- Supports the rear of a thin plastic tail fairing from the tube that runs through it.
- Tube: aluminium, 40 mm outside. The former slides on from the end and stays for good. The tube must not be drilled here.
- Fairing: two halves, 1 mm thick. Each has a flat seat with a 3.4 mm hole, its inner face 34 mm from the tube's axis, level with the axis, left and right.
- The halves must come off with a screwdriver, many times.
- Keep clear: a 6 mm control rod passes 28 mm to one side of the axis and 14 mm below it.
- Load: wind and handling only. Rain and spray.
- 300 a year.

This is a ring with two arms. At 300 a year a mould doesn't pay, so it is printed in PA12 powder, which is tough enough for thread-forming screws and puts up with damp.

The ring's bore is 40.3 mm, leaving 0.15 mm all round for adhesive. It is 12 mm long, for a bond area of about 1,500 mm², and 46 mm outside, which makes a wall of just under 3 mm.

Each arm is an 8 mm round that ends exactly at the fairing's seat, 34 mm out, so the screw pulls the skin onto a solid face and doesn't bend it. A 2.3 mm pilot hole, 10 mm deep, takes a 2.9 mm tapping screw. The control rod passes about 5 mm outside the ring and 7 mm below the arm.

The part in CadQuery (millimetres):

```python
"""Rear former."""

import cadquery as cq

FAIRING_SEATS = [(-354, 58, 472), (-885, 37, 472), (-1160, 34, 472), (-1327, 31, 472)]
TAPPING_CORE = 2.3  # for ST2.9 in plastics
TUBE_D = 40
FORMER_L = 12
FORMER_R = 23

seat_at = FAIRING_SEATS[2]

_, reach, _ = seat_at
piece = (
    cq.Workplane("YZ")
    .circle(FORMER_R)
    .extrude(FORMER_L / 2, both=True)
    .union(cq.Workplane("XZ").circle(4).extrude(reach, both=True))
    .cut(cq.Workplane("YZ").circle((TUBE_D + 0.3) / 2).extrude(FORMER_L, both=True))
)
for side in (">Y", "<Y"):
    piece = piece.faces(side).workplane(origin=(0, 0, 0)).hole(TAPPING_CORE, 10)

result = piece
```
